- Joins a drone's tubular arm to its fold hinge.
- Datum: fold pin; x outward along the arm, z square to it. Tube: 25 outside, 23 bore, axis at z = 20.
- Pin 5 mm, in two bushes: 6.5 outside, 4 long, with 1 mm flanges, between cheeks 20 apart.
- Spread: the cheeks' faces, 10 to 15.5 either side of the middle, stop the arm 5.5 from the pin.
- Folded: a ledge stops it at z = 5.6, between x = 5.5 and 9.
- With the arm raised 4.5°, measured level from the pin: a latch rim holds it from outboard, inner face 13.2 inboard, outer face 11.1, 20.8 to 23.4 up; it can be set 0.2 in or out, to draw tight. The deck, 30 to 32 up, ends 2.3 outboard beside a notch 10.4 wide, open outward from 8 inboard, for sideways loads.
- The speed controller's power and signal leads, a 10 mm bundle, pass into the tube.
- Loads: 27 N up at x = 402; 118 N on the latch.
- 8,000 a year.

Tube seat, hinge eye, stop faces and latch hook all have to keep their places to one another, so they are one aluminium die casting, with a slide for the tube's seat.

The seat is bored afterwards to 25.1 mm, 31.5 deep. Casting draft of 1° would open it by 1.1 mm over that depth, far more than the 0.1 mm wanted for glue. The wall is 1.45 mm, and two 4.1 mm holes take rivets as a second hold. A floor 3.2 mm thick closes the seat, with an 11 mm hole for the leads. The leads bend over the hole's mouth at every fold, and a sharp edge there can cut their insulation: the lower half of its edge, toward the pin, is rounded to 0.8 mm, within the 1 mm of face above the knuckle's web. Neither the dies nor the slide can form this round, so a cutter reaches through the hole and mills it from behind, in the same setting as the seat. The top has no room for it, as the hook starts 0.1 mm above the hole.

The knuckle is 17.8 mm wide, 19.8 over the bush flanges, and leaves at least 1.8 mm of metal round each bush. A flat heel beside it meets the ledge when folded.

A hook, 10 mm wide, reaches inboard; its tip is curved to lie in the latch's rim. A lug of the same width stands up through the deck's notch, with 0.2 mm either side. The lug also has a 3.2 mm cross hole.

The part in build123d (millimetres):

```python
"""Arm socket."""

from math import cos, radians, sin, tan
from build123d import *

SHEET = 2  # all flat plates
TUBE_D = 25
GLUE = 0.1  # on the diameter of a bonded seat
DRAFT = 1  # degrees
LEAD_IN = 0.5
RIVET_HOLE = 4.1
BUSH_D = 6.5
SOCKET_D = 28  # arm and leg sockets
FOOT_D = 25.8
SKID_D = 16
LEG_TUBE_L, LEG_TUBE_AT = 423.5, 21
LEG_L = LEG_TUBE_AT + LEG_TUBE_L + SKID_D / 2
LEG_LEAN = 13.5
LEG_Z = FOOT_D / 2 + LEG_L * cos(radians(LEG_LEAN))
RETRACT_TOP = 19
PILLAR_L = 37
BOARD_Z = LEG_Z + RETRACT_TOP
DECK_Z = BOARD_Z + SHEET
ROOF_Z = DECK_Z + PILLAR_L
DIHEDRAL = 4.5
PIN_R, PIN_H = 164, 7
BOOM_Z = 20  # the boom's axis over the pin
SOCKET_FACE, SOCKET_FLOOR, SOCKET_END, ARM_RIVET_AT = 5.3, 8.5, 40, 32
KNUCKLE_R, KNUCKLE_W, HOOK_W, CABLE_HOLE_D = 5.2, 17.8, 10, 11
CABLE_EDGE = 0.8  # round on the lower half of the cable hole's mouth, where the leads bend
STOP_FACE = 5.6  # from the pin to the knuckle's flat heel, which meets the ledge with the arm folded
KNUCKLE_WEB = [(9.5, STOP_FACE), (9.5, 13.5), (5.3, 13.5), (-3.5, 3.5)]
LUG_HOLE_AT, LUG_HOLE_D = (0.8, 0, 29), 3.2
SILL_T = 1.5
SILL_CLEAR = PIN_H - SILL_T - 0.3  # from the pin to the knuckle's edge, 0.3 short of the ledge with the arm folded
LUG_BACK = -4.5
LUG_TOP = 35.7
LATCH_R = 143
BASE_T = 3
CAM_T = 3.5
CAM_IN_R = 7.8
CAM_OUT_R = 9.9
CAM_Z = ROOF_Z - BASE_T - 0.1
HOOK_R, HOOK_TIP_T, HOOK_T, HOOK_DEEP, HOOK_FILLET = CAM_IN_R + 0.04, 3.6, 4.5, 3, 0.8  # the hook's face overlaps the cam's rim by 0.04, as the latch is set tight against it
HOOK_CLEAR = 0.4  # over the hook's tip, and behind the cam's rim
HOOK_TIP = CAM_Z - CAM_T - HOOK_CLEAR - DECK_Z - PIN_H  # over the fold pin
LEAN = tan(radians(DRAFT))


def turned(point, angle):
    """A point of the plane, turned about the origin."""
    x, y = point
    return x * cos(radians(angle)) - y * sin(radians(angle)), x * sin(radians(angle)) + y * cos(radians(angle))


def outline(points, plane=Plane.XY, radius=0):
    """A closed polygon on a plane, with its corners rounded."""
    twice_area = sum(a[0] * b[1] - b[0] * a[1] for a, b in zip(points, [*points[1:], points[0]]))
    with BuildSketch(plane) as sketch:
        Polygon(*(points if twice_area > 0 else points[::-1]), align=None)
        if radius:
            fillet(sketch.vertices(), radius)
    return sketch.sketch


def lathe(points):
    """A solid of revolution about z, from its (radius, z) outline."""
    with BuildPart() as solid:
        revolve(outline(points, Plane.XZ), Axis.Z)
    return solid.part


def roof(at, way):
    """All that lies beyond a ridge at x = at, in the plane XY; its two faces fall back by the draft."""
    return [(at - way * 30 * LEAN, 30), (at, 0), (at - way * 30 * LEAN, -30), (at + way * 9, -30), (at + way * 9, 30)]


def hook_outline():
    """Hook and lug from the side; the hook is laid out level and turned onto the boom's axis."""
    face, clear, throat = LATCH_R + HOOK_R - PIN_R, LATCH_R + CAM_OUT_R + HOOK_CLEAR - PIN_R, HOOK_TIP - HOOK_DEEP
    back, under = face - HOOK_TIP_T, throat - HOOK_T
    level = [(4.5, 26.4), (-2, 24), (-9, under), (back + 2.5, under), (back, throat - 1.5), (back, HOOK_TIP - 1), (back + 1, HOOK_TIP),
             (face + 1, HOOK_TIP), (face + 1, throat), (clear, throat), (clear + 1.5, HOOK_TIP), (LUG_BACK, 30)]
    lug = [(LUG_BACK + LUG_TOP * tan(radians(DIHEDRAL)), LUG_TOP), (7.3, LUG_TOP), (8.1, 33)]
    with BuildSketch(Plane.XZ) as side:
        add(outline([turned(p, -DIHEDRAL) for p in level] + lug))
        for corner in ((clear, throat), (-2, 24)):
            fillet(side.vertices().sort_by_distance(turned(corner, -DIHEDRAL))[0], HOOK_FILLET)
    return side.sketch


def hook_rounding():
    """What comes off the hook's tip so that it lies in the curve of the cam's rim, with a fillet at its root."""
    outer, throat = CAM_OUT_R + HOOK_CLEAR / 2, HOOK_TIP - HOOK_DEEP
    with BuildPart() as rounding:
        with BuildSketch(Plane.XZ) as section:
            add(outline([(HOOK_R, HOOK_TIP + 1), (HOOK_R, throat + 0.15), (outer, throat + 0.02), (outer, HOOK_TIP + 1)]))
            fillet(section.vertices().sort_by_distance((HOOK_R, throat))[0], HOOK_FILLET)
        revolve(axis=Axis.Z)
    return Rot(0, DIHEDRAL, 0) * Pos(LATCH_R - PIN_R, 0, 0) * Rot(0, 0, 180) * rounding.part


def arm_socket_blank():
    """The arm socket before it is cored and machined."""
    with BuildPart() as blank:
        with BuildSketch(Plane.YZ.offset(SOCKET_FACE)):
            with Locations((0, BOOM_Z)):
                Circle(SOCKET_D / 2)
        extrude(amount=SOCKET_END - SOCKET_FACE)
        extrude(outline(roof(SOCKET_FACE, -1)), 40, mode=Mode.SUBTRACT)
        with BuildSketch(Plane.XZ):
            Circle(KNUCKLE_R)
            Polygon((0, 0), (KNUCKLE_R, 0), (SILL_CLEAR, STOP_FACE), *KNUCKLE_WEB, align=None)
        extrude(amount=KNUCKLE_W / 2, both=True, taper=DRAFT)
        extrude(hook_outline(), HOOK_W / 2, both=True, taper=DRAFT)
        add(hook_rounding(), mode=Mode.SUBTRACT)
    return blank.part


def cable_way():
    with BuildPart() as hole:
        with BuildSketch(Plane.YZ.offset(SOCKET_FACE)):
            with Locations((0, BOOM_Z)):
                Circle(CABLE_HOLE_D / 2)
        extrude(amount=SOCKET_FLOOR, taper=-2 * DRAFT)
    return hole.part


def cable_rounding():
    """What is milled off the lower half of the cable hole's mouth, so that the leads bend over a round edge."""
    front, r = SOCKET_FACE - 0.02, CABLE_HOLE_D / 2
    with BuildPart() as rounding:
        with BuildSketch():
            add(outline([(front - 0.5, r - 1), (front + CABLE_EDGE, r - 1), (front + CABLE_EDGE, r + CABLE_EDGE), (front - 0.5, r + CABLE_EDGE)]))
            with Locations((front + CABLE_EDGE, r + CABLE_EDGE)):
                Circle(CABLE_EDGE, mode=Mode.SUBTRACT)
        revolve(axis=Axis.X)
        split(bisect_by=Plane.XY.offset(1), keep=Keep.BOTTOM)  # clear of the hook
    return Pos(0, 0, BOOM_Z) * rounding.part


def tube_seat(depth):
    """The bored seat for a bonded tube, below z = 0, with its lead-in."""
    r = (TUBE_D + GLUE) / 2
    return lathe([(0, 0), (r + LEAD_IN, 0), (r, -LEAD_IN), (r, -depth), (0, -depth)])


with BuildPart() as socket:
    add(arm_socket_blank())
    with Locations(Location(LUG_HOLE_AT, (90, 0, 0))):
        Hole(LUG_HOLE_D / 2)
    with Locations(Rot(90, 0, 0)):
        Hole(BUSH_D / 2)
    with Locations(Location((SOCKET_END, 0, BOOM_Z), (0, 90, 0))):
        add(tube_seat(SOCKET_END - SOCKET_FLOOR), mode=Mode.SUBTRACT)
    add(cable_way(), mode=Mode.SUBTRACT)
    add(cable_rounding(), mode=Mode.SUBTRACT)
    with Locations((ARM_RIVET_AT, 0, BOOM_Z)):
        Hole(RIVET_HOLE / 2)

result = socket.part
```
